A shooting rest stands on three levelling screws. Once a screw is set, this part locks it by hand so that it cannot creep.

- Runs on a 3/8-16 levelling screw.
- Bears on a PTFE washer, 25.4 mm across and 1 mm thick, on a foot boss 27 mm across at its top.
- The screw's own knob has a 22 mm hub. At the basic setting its underside is 11 mm above the washer, and the screw must still go down 3 mm, so the part may be up to 8 mm high.
- Tightened with bare fingers to about 1 N m.
- Outdoors, with dust and showers.
- 3,000 a year.

This is a jam nut for fingers, so the rim has to stand proud of the boss. At 31.5 mm across it overhangs the 27 mm boss by about 2 mm all round. I make it 7 mm high. That leaves 4 mm for the screw to go down and still gives 4.4 turns of thread.

A finger torque of 1 N m pulls roughly 1/(0.2 × 0.0095) = 525 N, which is light for that much thread in aluminium. I turn it from 6061 bar and tap it through.

For grip, the rim has 36 shallow V grooves, 0.4 mm deep, crossed by two turned rings 0.3 mm deep. Both edges have a 0.5 mm chamfer.

The part in CadQuery (millimetres):

```python
"""Lock wheel."""

import cadquery as cq

INCH = 25.4
UNC_3_8 = (9.525, INCH / 16)
LOCK_WHEEL_D = 31.5
LOCK_WHEEL_H = 7
LOCK_WHEEL_FLUTES, LOCK_WHEEL_FLUTE, LOCK_WHEEL_RINGS, RING_W, RING_DEPTH = 36, 0.4, (2.4, 4.6), 0.5, 0.3  # a straight knurl, crossed by two rings


def make_disc(d, h, edge=0.5):
    return cq.Workplane("XY").circle(d / 2).extrude(h).edges("%CIRCLE").chamfer(edge)


def ring_grooves(body, d, places, width, depth):
    for z in places:
        ring = cq.Workplane("XY", origin=(0, 0, z - width / 2)).circle(d).circle(d / 2 - depth).extrude(width)
        body = body.cut(ring)
    return body


wheel = make_disc(LOCK_WHEEL_D, LOCK_WHEEL_H).faces(">Z").workplane().hole(UNC_3_8[0])
wheel = ring_grooves(wheel, LOCK_WHEEL_D, LOCK_WHEEL_RINGS, RING_W, RING_DEPTH)

flutes = (
    cq.Workplane("XY")
    .polarArray(LOCK_WHEEL_D / 2, 0, 360, LOCK_WHEEL_FLUTES)
    .polygon(4, 2 * LOCK_WHEEL_FLUTE)
    .extrude(LOCK_WHEEL_H)
)

result = wheel.cut(flutes)
```
